- What it does: keeps the end of a rotor's glass bandage from lifting or fraying, at each end of a servo motor's rotor.
- Where it sits: on an aluminium rim, 70.2 mm outside and 63 mm inside. From the rim's end face, the datum, its cylinder runs 3.5 mm back to a ramp that rises toward the magnets.
- The tape on the rim is 0.25 mm thick and stops 1 mm short of the end face.
- The finished rotor is pushed through a 74 mm stator bore and needs at least 0.7 mm of air all round.
- The rim's bore must stay open for balancing putty.
- It turns at 3,000 rpm close to strong magnets, at up to 150 °C.
- Yearly need: 3,000.

Between the taped rim and the stator bore there is little height, so the ring is a thin band. Stainless 304 is strong enough at 0.8 mm and practically non-magnetic, so it does not draw flux from the magnets. At 11.3 m/s its own spin stresses it by only 7,900 × 11.3², about 1 MPa.

The tape measures 70.7 mm over the rim. A bore of 70.76 mm leaves 0.03 mm all round for the bonding resin, and the outside comes to 72.36 mm, 0.82 mm clear of the stator bore. The band reaches 3.3 mm along the rim and stops just before the ramp.

An inward lip, also 0.8 mm thick, lies on the rim's end face. It sets the depth when the ring is pushed on and covers the tape's end. It stops at 63 mm, flush with the rim's bore. The open end is flared by 0.3 mm so that it slides over the tape without catching it. It is turned from tube in one chucking.

CAD program (CadQuery, mm):

```python
"""Securing ring. z = 0 is the lip's outer face; the rim's end face lies at z = BAND_T, and +z points toward the magnets."""

import cadquery as cq

GLUE = 0.03
BANDAGE_T = 0.25
PLATE_T = 4
PLATE_RIM_D = 70.2
PLATE_RIM_BORE = 63
PLATE_RIM_L = 7.5
BAND_T = 0.8
BAND_BORE = PLATE_RIM_D + 2 * (BANDAGE_T + GLUE)

BAND_D, BAND_L = BAND_BORE + 2 * BAND_T, PLATE_RIM_L - PLATE_T - 0.2 + BAND_T

# Half section from (radius, z) points
BAND_INSIDE = [
    (BAND_BORE / 2 + 0.3, BAND_L),
    (BAND_BORE / 2, BAND_L - 0.5),
    (BAND_BORE / 2, BAND_T),
    (PLATE_RIM_BORE / 2, BAND_T),
    (PLATE_RIM_BORE / 2, 0),
]

band = (
    cq.Workplane("XZ")
    .polyline([*BAND_INSIDE, (BAND_D / 2, 0), (BAND_D / 2, BAND_L)])
    .close()
    .revolve(360, (0, 0, 0), (0, 1, 0))
)

result = band
```
